A sheet loader takes its compressed air through a filter regulator beside its column. Design the part that carries the regulator.

- Column: round, 299 mm outside, with two M6 threads on one vertical line, 40 mm apart. Screws are M6 x 12 button heads.
- Regulator: hangs upright below its support, axis 52 mm from the column's face. Its body is 64 mm square.
- Its M42 x 1.5 neck reaches 14 mm up through the support and takes a nut 8 mm high and 50 mm across flats. Above that is a knob 38 mm across.
- The lower thread is 30 mm above the regulator's shoulder.
- Load: under 1 kg, and a 100 N pull downward when someone works the supply valve. The valve's knob reaches 94 mm from the column's face, 56 mm to one side of the regulator's axis.
- Indoors, painted surroundings; 150 a year.

An angle of 3 mm S235, laser-cut and bent once, is enough. The neck leaves 14 - 8 = 6 mm for the support, so 3 mm fits with thread to spare.

The shelf is 70 mm wide, just over the regulator's body, and 88 mm deep. The upright is 85 mm high and covers both threads. At the bend a 100 N pull on the end of the knob has a lever of 94 - 3 = 91 mm, which on 70 x 3 mm gives about 87 MPa. The 56 mm to the side add a twist of 5600 Nmm, about 27 MPa of shear; together that is about 98 MPa, against a yield strength of 235 MPa. The weak place is beside the large hole, where 27.6 mm of width is left. There the lever is 94 - 52 = 42 mm, which gives about 101 MPa in bending, and the twist adds about 78 MPa of shear in the two strips of 13.8 mm. Together that is about 170 MPa if the sheet bears it alone, still below yield; the regulator's body, clamped against it, stiffens it.

A flat upright touches a round column along one line only, so both 6.6 mm holes sit on that line. The hole for the neck is 42.4 mm. The bend has a 3 mm inner radius, equal to the sheet, which the brake forms without cracking.

CAD program (build123d, mm):

```python
"""Regulator shelf."""

from build123d import *

CLEAR = {5: 5.5, 6: 6.6, 8: 9, 10: 11}  # clearance holes, ISO 273
PANEL_PLAY = 0.4
REGULATOR_OUT = 52
REGULATOR_NOSE = (42, 1.5)
SHELF_T, SHELF_W, SHELF_H = 3, 70, 85
SHELF_L, SHELF_SCREWS = 88, (30, 70)
DOWN = (Align.CENTER, Align.CENTER, Align.MAX)
Y = Vector(0, 1, 0)


def facing(origin, z_dir, x_dir=None):
    return Location(Plane(origin=origin, x_dir=x_dir, z_dir=z_dir))


def pocket(d, depth):
    Cylinder(d / 2, depth, align=DOWN, mode=Mode.SUBTRACT)


with BuildPart() as shelf:
    with BuildSketch(Plane.YZ) as side:
        Polygon((0, 0), (SHELF_L, 0), (SHELF_L, SHELF_T), (SHELF_T, SHELF_T), (SHELF_T, SHELF_H), (0, SHELF_H), align=None)
        fillet(side.vertices().sort_by_distance((SHELF_T, SHELF_T, 0))[0], SHELF_T)
        fillet(side.vertices().sort_by_distance((0, 0, 0))[0], 2 * SHELF_T)
    extrude(amount=SHELF_W / 2, both=True)
    with Locations((0, REGULATOR_OUT, SHELF_T)):
        pocket(REGULATOR_NOSE[0] + PANEL_PLAY, SHELF_T)
    with Locations(*[facing((0, SHELF_T, z), Y) for z in SHELF_SCREWS]):
        pocket(CLEAR[6], SHELF_T)

result = shelf.part
```
